A fan motor's rotor is a 14 mm stack of thin sheets with a metal cage cast through them. This is the sheet that repeats 27 times; a closing sheet ends the stack.

Requirements, about the shaft's axis:
- It turns at up to 3,000 rpm in a 30.5 mm bore. Bearings, run-out and lacquer use up to 0.26 mm of the radial gap.
- The shaft has a straight knurl of 4.08 mm over its crests, and must carry 13 N mm and 50 N of axial pull.
- The cast conductors need at least 100 mm² of section in all, and no metal may leak to the rim.
- Each sheet is turned 0.8 degrees from the one before. The stack must keep that twist while it is handled and cast.
- The rotor carries alternating flux and must start from any angle.

27,000,000 sheets a year.

Alternating flux calls for coated electrical steel, here 0.5 mm M400-50A, blanked in a progressive die that turns the stack at each stroke.

A diameter of 29.9 mm leaves 0.30 mm of gap, just more than the 0.26 mm of errors. Nineteen round slots of 2.8 mm give 117 mm² of conductor. An odd count means that no two bars lie opposite each other, which helps starting. The slots are closed, with 0.95 mm of steel to the rim to keep the cast metal in; 1.35 mm remains between slots.

The 4.00 mm bore is 0.08 mm smaller than the knurl, for a press fit. The 50 N pull loads this fit more than the torque, which puts 13 / 2 = 6.5 N on the bore's edge.

Three interlocks hold the twist. They sit at 4.5 mm radius and lie along the turn, so 0.8 degrees shifts them by only 0.06 mm from sheet to sheet.

The part in FreeCAD (millimetres):

```python
"""Rotor lamination."""

import FreeCAD as App
import Part
from FreeCAD import Vector

SHEET = 0.5
LOCK_W = 1.1
LOCK_SHORT = 3
LOCK_H, LOCK_TIGHT = 0.4, 0.03  # their depth, and their press fit in the sheet behind
ROTOR_D = 29.9  # 0.3 of air gap; the sheets are blanked to size in place of skimming the finished rotor
BARS, BAR_D, BAR_R = 19, 2.8, 12.6
ROTOR_LOCK_R, ROTOR_LOCK_COUNT = 4.5, 3  # interlocks keep the skew; they lie along the turn, 0.06 on from sheet to sheet
SHAFT_D = 4

ORIGIN, Z = Vector(0, 0, 0), Vector(0, 0, 1)


def interlock(length):
    """A strip, cut along both sides and pushed down into the sheet behind."""
    end, flat = length / 2, length / 2 - LOCK_H
    under = [(-end, 0), (-flat, -LOCK_H), (flat, -LOCK_H), (end, 0)]
    outline = under + [(y, z + SHEET) for y, z in reversed(under)]
    width = LOCK_W + LOCK_TIGHT
    points = [Vector(-width / 2, y, z) for y, z in outline]
    return Part.Face(Part.makePolygon(points + points[:1])).extrude(Vector(width, 0, 0))


holes = [Part.makeCylinder(SHAFT_D / 2, SHEET)]
bar = Part.makeCylinder(BAR_D / 2, SHEET, Vector(BAR_R, 0, 0))
for i in range(BARS):
    holes.append(bar.rotated(ORIGIN, Z, i * 360 / BARS))

slot = Part.makeBox(LOCK_W, LOCK_SHORT, SHEET, Vector(ROTOR_LOCK_R - LOCK_W / 2, -LOCK_SHORT / 2, 0))
lock = interlock(LOCK_SHORT).translated(Vector(ROTOR_LOCK_R, 0, 0))
locks = []
for i in range(ROTOR_LOCK_COUNT):
    angle = i * 360 / ROTOR_LOCK_COUNT
    holes.append(slot.rotated(ORIGIN, Z, angle))
    locks.append(lock.rotated(ORIGIN, Z, angle))

sheet = Part.makeCylinder(ROTOR_D / 2, SHEET).cut(holes)
sheet = sheet.fuse(locks).removeSplitter()

result = sheet
Part.show(result)
```
